Where the 30 mm rod of an outdoor actuator leaves its cover tube, a cap must close the tube and hold what guides and seals the rod. The tube's end is 54 mm wide and reaches from 26 mm below to 27 mm above the rod's axis, with M5 threads 22 mm to each side and 18 mm above and below. The threads stand in four rails, which fill the corners of the tube's bore from 17.5 mm to each side and 13 mm above and below. Between the rails the bore reaches 24.5 mm to each side, 23.5 mm below and 18.3 mm above the axis. A 1 mm gasket lies on its rim and should be squeezed to 0.8 mm. The gasket's window is 49.4 mm wide and reaches from 23.5 mm below the axis to 20.6 mm above, and to 24.5 mm above over the middle 18 mm.

The cap holds a plastic bush, 36 mm across and 10.8 mm long with a 39 x 1.5 mm flange at the tube's end, then a 30 x 36 x 4.5 mm seal. Outermost comes a 36 mm wiper whose body is 3 mm long and whose lip reaches 2.5 mm further. The rod brings only small side forces and never strikes the cap. Hose water and immersion to IP67 apply, and 20,000 caps are made a year.

The cap seals and guides but carries no thrust, so it is die-cast in zinc and follows the tube's outline, with 0.6 degrees of draft.

One 36 mm bore, machined from the rear, takes bush, seal and wiper in line. It stops 18.8 mm from the tube's end. The 2.5 mm lip left in front has a 31.5 mm mouth, which holds the wiper's body and lets its lip through. A shallow recess takes the bush's flange, and the tube's end shuts it in, though only at the top, where the tube's wall overlaps the flange by 1.2 mm.

A land 0.8 mm high bears on the tube inside the gasket and sets its squeeze. Four 5.4 mm holes pass the M5 screws, whose heads sit in cut-away corners. The holes open inside the gasket's window, so water that creeps under a plain head runs into the tube, and a joint with plain screws misses IP67. The screws are therefore self-sealing M5 ones, with an O-ring held in a groove under the head, which closes each hole at its mouth. Their heads are no more than 9 mm across, because the seats end 4.6 mm from the upper screws' axes.

Solid metal round the bore would be 8 mm thick or more and would shrink unevenly. Pockets cored from the rear leave walls of roughly 2 to 3 mm beside them, and about 1.1 mm round the flange's shallow recess.

The part in build123d (millimetres):

```python
"""Front cap. Z runs forward along the rod's axis from the cap's face against the gasket, 0.8 mm in front of the tube's end; Y is up."""

from math import radians, tan
from build123d import *

CUT = Mode.SUBTRACT
CENTRE = (0, 0)


def both(*places):
    return [(side * y, h) for y, h in places for side in (-1, 1)]


DRAFT = 1
LEAST_DRAFT = 0.6
GASKET_GAP = 0.8
LAND_SIZE = (46.6, 41.6)
LAND_TOP = 19.3
TUBE_HALF, TUBE_BOTTOM, SHOULDER, RIDGE_HALF, RIDGE = 27, -26, 22.8, 14, 27
PORTS = both((22, 18), (22, -18))
RAIL = 13
CAP_LENGTH = 20.5
CAP_SEAT = 18
CAP_MOUTH = 31.5
SEAL_D = 36
FLANGE_D = 39
FLANGE = 1.5


def rod(d, z0, z1, places=(CENTRE,), mode=Mode.ADD):
    with Locations([(*place, (z0 + z1) / 2) for place in places]):
        Cylinder(d / 2, abs(z1 - z0), mode=mode)


def post(d, z0, z1, places=(CENTRE,), mode=Mode.ADD, draft=DRAFT):
    """A cone that is d across at z0 and grows by its draft toward z1."""
    for place in places:
        plane = Plane((*place, z0), z_dir=(0, 0, z1 - z0))
        add(Solid.make_cone(d / 2, d / 2 + abs(z1 - z0) * tan(radians(draft)), abs(z1 - z0), plane), mode=mode)


def tube_outline(grow=0):
    with BuildSketch() as outline:
        with Locations((0, TUBE_BOTTOM - grow)):
            RectangleRounded(2 * (TUBE_HALF + grow), SHOULDER - TUBE_BOTTOM + 2 * grow, 3 + grow, align=(Align.CENTER, Align.MIN))
        with Locations((0, RIDGE + grow)):
            RectangleRounded(2 * (RIDGE_HALF + grow), 20, 0.8 + grow, align=(Align.CENTER, Align.MAX))
        fillet([outline.vertices().sort_by_distance(corner)[0] for corner in both((RIDGE_HALF + grow, SHOULDER + grow))], 0.5)
    return outline.sketch


def tube_land(z, way):
    """The tube's rails bear on it, inside the gasket."""
    with BuildSketch(Plane((0, LAND_TOP, z))) as land:
        RectangleRounded(*LAND_SIZE, 1, align=(Align.CENTER, Align.MAX))
    extrude(land.sketch, way * GASKET_GAP, taper=5)


def cap_casting():
    with BuildPart() as part:
        extrude(tube_outline(), CAP_LENGTH, taper=LEAST_DRAFT)
        tube_land(0, -1)
        with BuildSketch(Plane.XY.offset(CAP_SEAT)):
            for y, h in PORTS:
                with Locations((y + 5 * y / abs(y), h + 5 * h / abs(h))):
                    RectangleRounded(20.6, 20.6, 4.5)
        extrude(amount=5, taper=-3, mode=CUT)
        with BuildSketch(Plane.XY.offset(-GASKET_GAP)):  # cored out from behind
            with Locations(both((22.7, 0))):
                RectangleRounded(3.4, 2 * RAIL - 1, 1.5)
            with GridLocations(0, 44.6, 1, 2):
                RectangleRounded(16, 3, 1.4)
            for place, d in (((12.5, -20.3), 5.6), ((13.8, 18.2), 4)):
                with Locations(both(place)):
                    Circle(d / 2)
        extrude(amount=CAP_SEAT - 3, taper=1.2, mode=CUT)
        post(FLANGE_D + 0.3, FLANGE - GASKET_GAP, -GASKET_GAP, mode=CUT, draft=2)
        post(CAP_MOUTH, CAP_LENGTH, CAP_SEAT, mode=CUT, draft=3)
        post(5.4, CAP_SEAT, -GASKET_GAP, PORTS, CUT, LEAST_DRAFT)  # inside the gasket, so the screws seal under their heads
    return part.part


with BuildPart() as part:
    add(cap_casting())
    rod(SEAL_D, 0, CAP_SEAT, mode=CUT)
    post(SEAL_D, FLANGE - GASKET_GAP + 1, FLANGE - GASKET_GAP, mode=CUT, draft=30)

result = part.part
```
